- One of two side plates that hold a drone's camera in the nose. The same piece must serve left and right.
- Datum: camera pivot; x to the tail, z up.
- The camera has M2 threads at the pivot and 5.5 mm below it when level. It must tilt 0 to 50° nose up and hold where it is set. Its 12 mm lens reaches 13 mm forward.
- Below: the main plate's top face at z = -13, 2 mm thick, with a slot 12.1 x 2.1 mm centred at x = 3.5.
- Above: the canopy's underside at z = 8, with a pocket 5.2 mm long and 2.5 deep centred at x = 15. A 1 mm rubber strip, to be squeezed to 0.8, goes between at x = 0 to 9.
- A post or branch that comes between the propellers hits the nose first.
- 600 a year.

Plate and canopy already trap this piece from below and above, so it needs no screws of its own to the frame. I rout it from 2 mm 7075 sheet, which fits the 2.1 mm slot. A 12 mm tab drops through the plate, and a 5 mm tenon enters the canopy. The top edge stops at z = 7.2, so the canopy squeezes the rubber by 0.2 mm and the cheek can't rattle.

The pivot is a 2.2 mm hole. Below it, an arc slot of 5.5 mm radius runs through 50°; its ends stop the tilt and its screw clamps it. Round reliefs beside the tab let its shoulders seat, since a router bit can't cut a sharp inside corner. The one beside the tenon, whose shoulder stays 0.8 mm below the canopy, keeps the corner's radius out of the pocket. The front runs to a rounded point 17.5 mm ahead of the pivot, past the lens, so a post or branch lying across the nose meets metal first. The upper part of the lens stays open, and more of it as the camera tilts up. An upright post or branch is another matter: the cheeks stand 22 mm apart and their points lead the level lens by 4.5 mm, so one thinner than about 31 mm reaches in between them and strikes the lens. A bar across the front would stop it, but would stand in the picture, so I leave that risk open.

The part in CadQuery (millimetres):

```python
"""Cheek. Lies flat, origin at the camera's pivot, nose toward -x. Its tab fits the main plate and its tenon the canopy, which clamps it through a cushion."""

import math

import cadquery as cq

M2_CLEAR = 2.2
STRAP_T, BATTERY_H, PAD_T, PLATE_T, ARM_T = 1.5, 33, 4, 2, 6
PAD_Z = STRAP_T + BATTERY_H
TRAY_Z = PAD_Z + PAD_T
ARM_Z = TRAY_Z + PLATE_T
PLATE_Z = ARM_Z + ARM_T
DECK_Z = PLATE_Z + PLATE_T
NOSE_POST_L = 21
PIVOT_X, PIVOT_Z = -86.5, 61.5
TILT_MAX = 50
CLAMP_R = 5.5
CHEEK_T = 2
RELIEF_R = 1.1
TAB_X, TAB_L, TAB_H = -83, 12, 2.8  # in the main plate
TENON_X = -71.5
TENON_L = 5
TENON_H = 2.2
CUSHION_GAP = 0.8
EAR_Z = DECK_Z + NOSE_POST_L
SIDES = (-1, 1)


def outline(corners):
    """A sketch from corners (u, v) or (u, v, radius)."""
    points = [c[:2] for c in corners]
    sketch = cq.Sketch().polygon(points + points[:1])
    for u, v, radius in (c for c in corners if len(c) == 3):
        sketch = sketch.reset().vertices(cq.selectors.NearestToPointSelector((u, v, 0))).fillet(radius)
    return sketch.reset()


def polar(radius, angle):
    return radius * math.cos(math.radians(angle)), radius * math.sin(math.radians(angle))


foot, head, top = DECK_Z - PIVOT_Z, EAR_Z - CUSHION_GAP - PIVOT_Z, EAR_Z + TENON_H - PIVOT_Z
f0, f1 = [TAB_X - PIVOT_X + side * TAB_L / 2 for side in SIDES]
t0, t1 = [TENON_X - PIVOT_X + side * TENON_L / 2 for side in SIDES]
cheek = cq.Workplane("XY").placeSketch(outline([
    (-22, -8, 3.5), (-9, -7.5, 1.5), (-8, foot, 1), (f0, foot), (f0, foot - TAB_H, 0.7), (f1, foot - TAB_H, 0.7), (f1, foot),
    (21.5, foot, 2), (t1, 2, 8), (t1, top, 0.7), (t0, top, 0.7), (t0, head), (-3, head, 8), (-11, 4.5, 10)])).extrude(CHEEK_T)

reliefs = (
    cq.Workplane("XY")
    .pushPoints([(f0 - RELIEF_R, foot), (f1 + RELIEF_R, foot), (t0 - RELIEF_R, head)])
    .circle(RELIEF_R)
    .extrude(CHEEK_T)
)

inner, outer = CLAMP_R - M2_CLEAR / 2, CLAMP_R + M2_CLEAR / 2
start, middle, end = 270 - TILT_MAX, 270 - TILT_MAX / 2, 270
slot = (
    cq.Workplane("XY")
    .moveTo(*polar(inner, start))
    .threePointArc(polar(inner, middle), polar(inner, end))
    .tangentArcPoint(polar(outer, end), relative=False)
    .threePointArc(polar(outer, middle), polar(outer, start))
    .tangentArcPoint(polar(inner, start), relative=False)
    .close()
    .extrude(CHEEK_T)
)

pivot = cq.Workplane("XY").circle(M2_CLEAR / 2).extrude(CHEEK_T)

result = cheek.cut(reliefs).cut(slot).cut(pivot)
```
